- Job: steady the top of a UAV's nose gear sleeve inside the nose. A floor below already holds the sleeve's flanged foot.
- Datum: the sleeve's vertical axis; x points forward.
- Sleeve: 25 mm outside, with a 1 mm chamfer round its top end. Its top end stands 32 mm above the floor's upper face, and it must pull out downwards for service.
- Frames: two upright plywood frames, each 4 mm thick, with facing sides at x = -42 and x = +46. They may be slotted.
- Shell: its inside lies about 99 mm either side of the centre at the rear frame and 68 mm at the front one.
- Load: about 1,200 N at the sleeve's top in any level direction, from a hard landing with side scrub.
- Quantity: 60 a year.

The load is level and the shelf lies level, so it works in its own plane, where a thin sheet is stiff. I use 6 mm plywood, laser-cut. The chamfer on the sleeve's top end lies inside the hole and leaves 5 mm of the thickness to bear. On a 25 mm sleeve, 1,200 N gives 1,200 / (25 × 5) = 9.6 MPa of bearing, which plywood takes.

The hole is 25.2 mm, so the sleeve is held with 0.1 mm all round and still slides out downwards. The shelf's upper face is level with the sleeve's top.

The outline follows the shell on both sides, so that side loads go straight into the skin by a bonded edge. A tab 44 mm wide at each end passes through its frame and ends flush with the far face. The tabs locate the shelf during bonding and carry load into the frames. Two 30 mm holes beside the sleeve take out some wood.

The model, in OpenSCAD:

```openscad
// Nose gear shelf. Steadies the top of the sleeve, whose axis stands at x = 590, y = 0 here; z = 0 is the shelf's middle plane.

$fn = 96;

SEAM = 0.09;  // half the bond line between two skins
PLY_MID = 4;
PLY_THICK = 6;
POD_WALL = 1.2;
POD_LEAN = 0.025;
POD = [  // x, half width, bottom, top, fullness, height of the widest line
    [-505, 88, 338, 526, 2.6, 432], [-420, 108, 294, 547, 2.8, 424], [-280, 120, 266, 562, 3, 418], [-100, 122, 260, 568, 3, 415],
    [150, 122, 258, 562, 3, 410], [380, 119, 258, 542, 2.9, 396], [520, 107, 262, 510, 2.7, 380], [610, 83, 278, 468, 2.4, 368],
    [660, 57, 303, 426, 2.2, 362], [682, 38, 323, 400, 2.05, 361], [694, 22, 339, 383, 2, 361]];
NOSE_FRAME_X = 638;
BAY_FRONT_X = 546;
STEER_X = 590;
SHELF_Z = 345;
SHELF_TAB = 44;
GUIDE_D = 25;

NOSE_BAY = [BAY_FRONT_X + PLY_MID / 2 + 0.1, NOSE_FRAME_X - PLY_MID / 2 - 0.1];

// A smooth step from a to b, leaving with slope p and arriving with slope q; t runs from 0 to 1.
function hermite(a, b, p, q, t) =
    (1 + 2 * t) * pow(1 - t, 2) * a + t * pow(1 - t, 2) * p
    + t * t * (3 - 2 * t) * b + t * t * (t - 1) * q;

function rate(rows, k) = (rows[k + 1] - rows[k]) / (rows[k + 1][0] - rows[k][0]);

function slope(rows, k) =
    k == 0 ? rate(rows, 0)
    : k == len(rows) - 1 ? rate(rows, k - 1)
    : let (a = rate(rows, k - 1), b = rate(rows, k))
        [for (i = [0:len(a) - 1]) a[i] * b[i] > 0 ? 2 * a[i] * b[i] / (a[i] + b[i]) : 0];

// The row at a place, on smooth curves that never overshoot the given rows.
function faired(rows, at) =
    let (
        k = max([for (i = [0:len(rows) - 2]) if (i == 0 || rows[i][0] <= at) i]),
        h = rows[k + 1][0] - rows[k][0]
    )
    hermite(rows[k], rows[k + 1], h * slope(rows, k), h * slope(rows, k + 1), (at - rows[k][0]) / h);

function steps(start, end, count) = [for (k = [0:count]) start + (end - start) * k / count];

function tangent(p, k) =
    let (n = len(p) - 1)
    k == 0 ? (-11 * p[0] + 18 * p[1] - 9 * p[2] + 2 * p[3]) / 6
    : k == n ? (11 * p[n] - 18 * p[n - 1] + 9 * p[n - 2] - 2 * p[n - 3]) / 6
    : (p[k + 1] - p[k - 1]) / 2;

// A smooth curve through evenly spaced points, with some facets between each two.
function curve(points, facets = 4) = [
    for (k = [0:len(points) - 2], j = [0:facets - 1])
        hermite(points[k], points[k + 1], tangent(points, k), tangent(points, k + 1), j / facets),
    points[len(points) - 1]
];

function skin(x, a) =
    let (
        row = faired(POD, x),
        half = row[1], bottom = row[2], top = row[3], full = row[4], mid = row[5],
        radius = pow(pow(abs(sin(a)), full) + pow(abs(cos(a)), full), -1 / full),
        y = half * radius * sin(a)
    )
    [x, y, mid + ((cos(a) > 0 ? top - mid : mid - bottom) - POD_LEAN * abs(y)) * radius * cos(a)];

// A point of the pod's section at x; the angle runs from the spine down the port side.
function pod_point(x, angle, inset = 0) =
    let (
        across = cross(skin(x, angle + 0.05) - skin(x, angle - 0.05), skin(x + 2, angle) - skin(x - 2, angle)),
        normal = across / norm(across)
    )
    skin(x, angle) + [0, normal[1], normal[2]] * inset / (1 - normal[0] * normal[0]);

function pod_width(x, z, inset = 0) =
    lookup(z, [for (a = steps(180, 0, 72)) let (p = pod_point(x, a, inset)) [p[2], p[1]]]);

module disc(d, x, y) {
    translate([x, y]) circle(d = d);
}

// A level plate between two frames, out to the shell; tabs: [x, y, length, width].
module deck_outline(rear, front, z, tabs, wall = POD_WALL) {
    port = curve([for (x = steps(rear, front, 12)) [x, pod_width(x, z, wall + 0.1) + SEAM]]);
    other = [for (k = [len(port) - 1:-1:0]) [port[k][0], -port[k][1]]];
    polygon(concat(port, other));
    for (tab = tabs)
        translate([tab[0], tab[1]]) square([tab[2], tab[3]], center = true);
}

tabs = [for (x = [BAY_FRONT_X + 1, NOSE_FRAME_X - 1]) [x, 0, PLY_MID + 2, SHELF_TAB]];

linear_extrude(height = PLY_THICK, center = true)
    difference() {
        deck_outline(NOSE_BAY[0], NOSE_BAY[1], SHELF_Z, tabs);
        disc(GUIDE_D + 0.2, STEER_X, 0);
        for (side = [-1, 1])
            disc(30, STEER_X - 4, side * 48);
    }
```
